This is the lever of a ratchet chain binder; we build 50,000 a year. Measure everything from the barrel's axis and the mid-plane.

It turns on the barrel: 33.7 mm, within 0.3 mm, plus 0.08 mm of paint a side. It straddles a gear 63 mm across and 16 mm wide, and a pawl 16.5 mm wide that pivots at 53 mm and sweeps 22.6 mm behind its pivot. The pawl's pin has a 15 mm head with its underside at 14.6 mm on one side, a 12 mm body, a shoulder at 9 mm on the other side, and a 9 mm tail that is rolled over at 15.5 mm. Behind the pawl a 13 mm ball, centred at 78.5 mm, moves back 3.7 mm against a spring 12.5 mm across, whose far end rests at 96.5 mm.

A gloved hand pulling 445 N must give 138 Nm. Nothing may reach beyond 400 mm. It lives outdoors.

138 Nm from 445 N puts the hand's centre at 310 mm; half a hand more gives 354 mm. C45 is drop forged solid, then quenched and tempered.

The arm tapers from 43 to 16 mm as the moment falls. A recess in each side leaves a 5 mm web between flanges. Where the 13 mm thick arm begins, 445 N × 216 mm gives about 55 MPa.

The fork is milled 18 mm wide, to 76.5 mm from the axis, just past the pawl's sweep. Its cheeks are bored 34.5 mm, to turn on the largest painted barrel. The pin's holes are 12.1 and 9.1 mm, so its shoulder lands on the inside of the far cheek. A 16 mm spot face, 14.5 mm from the mid-plane, leaves the head 0.1 mm clear.

Against the weather the lever is powder coated, with its pin holes and spot face masked: 0.08 mm of paint a side would close the 12.1 mm hole to 11.94 mm, too tight for the pin's 12 mm body.

The detent pocket, 13.5 mm across, is drilled through the open fork. The side recesses run out up a ramp there, which keeps about 3 mm of steel round it.

The part in FreeCAD (millimetres):

```python
"""Handle."""

import math
import FreeCAD as App
import Part
from FreeCAD import Vector

DRAFT, POCKET_DRAFT = 3, 7
BARREL_D = 33.7
PIPE_TOLERANCE = 0.3  # either way on its outside, which stays as bought
REACH, HEAD_D, HEAD_W, HEAD_BLEND, CHEEK_BORE = 354, 66, 33, 3, BARREL_D + PIPE_TOLERANCE + 0.5
ARM_ROOT_H, ARM_TIP_H, ARM_W, EDGE_R = 43, 16, 13, 1.5
FLARE_FROM, FLARE_TO = 84, 138
FLANGE, PANEL_FROM, PANEL_DEPTH, PANEL_R = 5, 39, 1, 10
WEB, WEB_R, RAMP_FROM, RAMP_TO = 5, 2, 86, 112  # the recess runs out up a ramp round the detent
FORK_W, FORK_END = 18, 76.5
FORK_R = 3.3  # in the corners of its end
PIVOT_AT = 53
RIVET_D = 12
RIVET_PLAY = 0.1
TAIL_D = 9
RIVET_GRIP = HEAD_W - 2 * PANEL_DEPTH
SEAT_D, SEAT_DEPTH = 16, 1  # spot face under the head, from which the fork is milled
SEAT_AT = RIVET_GRIP / 2 - SEAT_DEPTH
POCKET_D, POCKET_END, DRILL_POINT = 13.5, 96.5, 118

TIP = REACH - ARM_TIP_H / 2
LEAN = math.atan((ARM_ROOT_H - ARM_TIP_H) / 2 / TIP)
SIDE = math.pi / 2 - LEAN  # direction in which the arm's upper side faces


def drilled(start, end, d):
    """A blind hole along X, with the drill's point beyond its end."""
    point = d / 2 / math.tan(math.radians(DRILL_POINT / 2))
    profile = Part.makePolygon([
        Vector(start, 0, 0),
        Vector(end + point, 0, 0),
        Vector(end, d / 2, 0),
        Vector(start, d / 2, 0),
        Vector(start, 0, 0),
    ])
    return Part.Face(profile).revolve(Vector(0, 0, 0), Vector(1, 0, 0), 360)


def across(points):
    """A prism right across the handle, from its (x, z) corners."""
    corners = [Vector(x, -HEAD_D, z) for x, z in points]
    return Part.Face(Part.makePolygon(corners + corners[:1])).extrude(Vector(0, 2 * HEAD_D, 0))


def drafted(arcs, z, height, draft):
    """A solid standing on z with drafted sides, its outline arcs joined by tangent lines.

    An arc is (x, y, radius, start, end), the angles being those of the outward
    normal. The radius of a hollow arc is negative.
    """
    grow = -height * math.tan(math.radians(draft))

    def slant(arc, angle):
        centre = Vector(arc[0], arc[1], z)
        normal = Vector(math.cos(angle), math.sin(angle), 0)
        return centre + normal * arc[2], centre + normal * (arc[2] + grow) + Vector(0, 0, height)

    sides = []
    for arc, following in zip(arcs, arcs[1:] + arcs[:1]):
        x, y, _, start, end = arc
        line = Part.makeLine(*slant(arc, min(start, end)))
        sides.append(line.revolve(Vector(x, y, 0), Vector(0, 0, 1), math.degrees(abs(end - start))))
        a, b = slant(arc, end)
        d, c = slant(following, following[3])
        if a.distanceToPoint(d) > 1e-6:
            sides.append(Part.Face(Part.makePolygon([a, b, c, d, a])))

    ends = []
    for level in (z, z + height):
        rim = [e for side in sides for e in side.Edges if abs(e.CenterOfMass.z - level) < 1e-6]
        ends.append(Part.Face(Part.Wire(rim)))
    shell = Part.makeShell(sides + ends)
    shell.sewShape()
    return Part.makeSolid(shell)


def arm_tip(inset):
    """The arc round the arm's tip, drawn in by inset."""
    half = ARM_TIP_H / 2 - inset
    return (TIP - half * math.tan(LEAN), 0, half / math.cos(LEAN), -SIDE, SIDE)


def arm_outline(start, inset, corner_r):
    """The tapered arm from start to its round tip, drawn in by inset."""
    x = start + corner_r
    half = (ARM_ROOT_H + (ARM_TIP_H - ARM_ROOT_H) * x / TIP) / 2 - inset
    y = half - corner_r / math.cos(LEAN)
    return [
        arm_tip(inset),
        (x, y, corner_r, SIDE, math.pi),
        (x, -y, corner_r, math.pi, 2 * math.pi - SIDE),
    ]


def handle_recess():
    """The hollow in one side: deep along the arm, a shallow panel round the rivet."""
    floor = arm_outline(PANEL_FROM, FLANGE, PANEL_R)
    ramp = across([
        (0, 0),
        (RAMP_TO, 0),
        (RAMP_TO, WEB / 2),
        (RAMP_FROM, RIVET_GRIP / 2),
        (0, RIVET_GRIP / 2),
    ])
    recess = drafted(floor, WEB / 2, HEAD_W / 2, -POCKET_DRAFT).cut(ramp)
    edges = [
        e for e in recess.Edges
        if e.CenterOfMass.z < RIVET_GRIP / 2 - WEB_R
        and abs(e.tangentAt((e.FirstParameter + e.LastParameter) / 2).z) < 0.8
    ]
    return recess.makeFillet(WEB_R, edges)


def make_handle_forging():
    # centre of the blend between head and arm
    blend_at = HEAD_D / 2 + HEAD_BLEND
    angle = math.asin((ARM_ROOT_H / 2 * math.cos(LEAN) + HEAD_BLEND) / blend_at) - LEAN
    blend_x, blend_y = blend_at * math.cos(angle), blend_at * math.sin(angle)

    flare = across([
        (FLARE_FROM, HEAD_W / 2),
        (FLARE_TO, ARM_W / 2),
        (REACH + 1, ARM_W / 2),
        (REACH + 1, HEAD_W),
        (FLARE_FROM, HEAD_W),
    ])
    outline = [
        arm_tip(0),
        (blend_x, blend_y, -HEAD_BLEND, SIDE, angle),
        (0, 0, HEAD_D / 2, angle, 2 * math.pi - angle),
        (blend_x, -blend_y, -HEAD_BLEND, -angle, -SIDE),
    ]
    half = drafted(outline, 0, HEAD_W / 2, DRAFT).cut(flare)
    # the rim of the top, without the creases across it
    rim = [e for e in half.Edges if e.BoundBox.ZMin > 1 and e.BoundBox.XLength > 0.01]
    half = half.makeFillet(EDGE_R, rim).cut(handle_recess())
    return half.fuse(half.mirror(Vector(0, 0, 0), Vector(0, 0, 1))).removeSplitter()


fork = Part.makeBox(FORK_END + HEAD_D, 2 * HEAD_D, FORK_W, Vector(-HEAD_D, -HEAD_D, -FORK_W / 2))
fork = fork.makeFillet(FORK_R, [e for e in fork.Edges if e.BoundBox.YLength > HEAD_D])
pivot = Vector(PIVOT_AT, 0, 0)
seat = Vector(PIVOT_AT, 0, -SEAT_AT)
down = Vector(0, 0, -1)

handle = (
    make_handle_forging()
    .cut(fork)
    .cut(Part.makeCylinder(CHEEK_BORE / 2, 2 * HEAD_W, Vector(0, 0, -HEAD_W)))
    .cut(Part.makeCylinder((TAIL_D + RIVET_PLAY) / 2, 2 * HEAD_W, Vector(PIVOT_AT, 0, -HEAD_W)))
    .cut(Part.makeCylinder((RIVET_D + RIVET_PLAY) / 2, HEAD_W, pivot, down))
    .cut(Part.makeCylinder(SEAT_D / 2, SEAT_DEPTH + PANEL_DEPTH, seat, down))
    .cut(drilled(PIVOT_AT, POCKET_END, POCKET_D))  # pocket of the detent
    .removeSplitter()
)

result = handle
Part.show(result)
```
